The top of a drone motor's spinning shell joins its magnet ring, shaft and propeller; heights count up from the upper bearing's inner ring, which is 19.2 mm outside. A steel ring, 101 mm inside and 104 outside, ends at height 0 and the magnets in it 3 mm lower, the shaft's 11 mm stub rises to 12 with an M6 thread in its end, and still windings reach height 1 between radii of 35 and 46 mm. The bearing's housing, 35 mm across, stands still and ends at height 0 too. Above sits a propeller hub, 20.6 mm high, with a 16 mm bore and four M4 screws at (±8, ±11) mm from the axis; the part passes on 285 N of lift and 12.3 N m at up to 4,300 rpm, has to let cooling air out, meets spray, and is needed 6,000 times a year.

Torque goes from the steel ring through this part straight to the propeller hub, so the shaft only carries lift and keeps things true. Shared by four M4 screws 13.6 mm from the axis, 12.3 N m is 226 N each. They get 9 mm of thread in a boss 36 mm across.

Everything that must run true is round, so I turn it from a slug of 6061-T6: the lip pressed into the ring, the bore for the stub, and a 16 mm pilot for the hub. A 19 mm nose stands on the bearing's inner ring. An M6 screw down the hollow pilot bears on a 3 mm floor and holds the lift.

Over the windings the inside is hollowed to height 3, which leaves 2 mm of air, and the disc above stays at least 2.5 mm thick. Twenty-four milled slots, 6 mm wide, let the air out just above the ring. Paint protects the outside.

The part in build123d (millimetres):

```python
"""Motor bell. The rotor's top: a lip for the flux ring, a row of cooling slots, and a pilot for the propeller hub. Height 0, on the bearing's inner ring, is z = 80."""

from collections import namedtuple
from build123d import *

BEARING_W = 7
BEARING_Z = (53, 73)
STUB_D = 11
STUB_L = 12
BELL_D = 104
RING_BORE = 101
BELL_Z = 80
BELL_EDGE = 85
BELL_TOP = 91
BELL_FLAT = 44
BELL_LIP, BELL_ROOMS, BELL_BOSS, VENTS, VENT_W, VENT_TOP = 77.5, ((97, 83), (66, 85.5)), 36, 24, 6, 82
PILOT_D, PILOT_TOP, PILOT_FLOOR = 16, 110, 96
HUB_SCREWS = [(x, y) for x in (-8, 8) for y in (-11, 11)]
Z = Vector(0, 0, 1)
PITCH = {3: 0.5, 4: 0.7, 5: 0.8, 6: 1}
CLEAR = {3: 3.4, 4: 4.5, 5: 5.5, 6: 6.6}


def facing(at, way, across=None):
    """A place whose z axis points along way."""
    return Plane(at, x_dir=across, z_dir=way).location


Drilling = namedtuple("Drilling", "at along d depth tap thread finish pitch", defaults=(0, 0, "", 0))


def tapped(at, along, size, depth, thread=None, fine=0):
    return Drilling(Vector(at), Vector(along), round(size - (fine or PITCH[size]), 1), depth, size, thread or depth, pitch=fine)


def drill(holes):
    """Drilled holes, each with the drill's point; threads at their major diameter."""
    for hole in holes:
        radius, wide = hole.d / 2, (hole.tap or hole.d) / 2
        steps = [(wide, hole.thread), (radius, hole.thread)] if 0 < hole.thread < hole.depth else []
        side = [(0, -0.01), (wide, -0.01), *steps, (radius if steps else wide, hole.depth), (0, hole.depth + 0.6 * radius)]
        add(Solid.revolve(Face(Wire.make_polygon([(r, 0, z) for r, z in side])), 360, Axis.Z).moved(facing(hole.at, hole.along)), mode=Mode.SUBTRACT)


def outline(points, plane=Plane.XY, radius=0):
    """A sketch of straight sides, its corners rounded."""
    turn = sum(a[0] * b[1] - b[0] * a[1] for a, b in zip(points, [*points[1:], points[0]]))
    with BuildSketch(plane) as sketch:
        Polygon(*(points if turn > 0 else points[::-1]), align=None)
        if radius:
            fillet(sketch.vertices(), radius)
    return sketch.sketch


def turn(profile, axis=Axis.Z, mode=Mode.ADD):
    """A body of revolution from (radius, place along the axis)."""
    if axis == Axis.Z:
        revolve(outline(profile, Plane.XZ), axis, mode=mode)
    else:
        revolve(outline([(along, r) for r, along in profile]), axis, mode=mode)


TOWER_TOP = BEARING_Z[1] + BEARING_W
SHAFT_TOP = TOWER_TOP + STUB_L
LIP_D, NOSE_D = RING_BORE + 0.1, 19
BELL_ABOVE = [(PILOT_D / 2 - 0.6, PILOT_TOP), (PILOT_D / 2 - 0.02, PILOT_TOP - 0.6), (PILOT_D / 2 - 0.02, BELL_TOP), (BELL_FLAT / 2, BELL_TOP), (BELL_D / 2 - 0.8, BELL_EDGE), (BELL_D / 2, BELL_EDGE - 0.8)]
BELL_BELOW = [(LIP_D / 2 - 0.3, BELL_LIP), (LIP_D / 2, BELL_LIP + 0.5), (LIP_D / 2, BELL_Z), (BELL_D / 2, BELL_Z)]
BELL_HOLES = [tapped((x, y, BELL_TOP), -Z, 4, BELL_TOP - VENT_TOP + 2) for x, y in HUB_SCREWS]

(wide, low), (narrow, high) = BELL_ROOMS
with BuildPart() as part:
    turn([*BELL_ABOVE, *BELL_BELOW[::-1], (wide / 2, BELL_LIP), (wide / 2, low), (narrow / 2, low), (narrow / 2, high), (BELL_BOSS / 2, high), (BELL_BOSS / 2, VENT_TOP),
          (NOSE_D / 2, VENT_TOP), (NOSE_D / 2, TOWER_TOP), (STUB_D / 2, TOWER_TOP), (STUB_D / 2, SHAFT_TOP + 1), (CLEAR[6] / 2, SHAFT_TOP + 1), (CLEAR[6] / 2, PILOT_FLOOR),
          (STUB_D / 2, PILOT_FLOOR), (STUB_D / 2, PILOT_TOP)])
    with BuildSketch(Plane.XY.offset(BELL_LIP)):
        with PolarLocations(BELL_D / 2 - 2, VENTS):
            Rectangle(8, VENT_W)
    extrude(amount=VENT_TOP - BELL_LIP, mode=Mode.SUBTRACT)
    drill(BELL_HOLES)

result = part.part
```
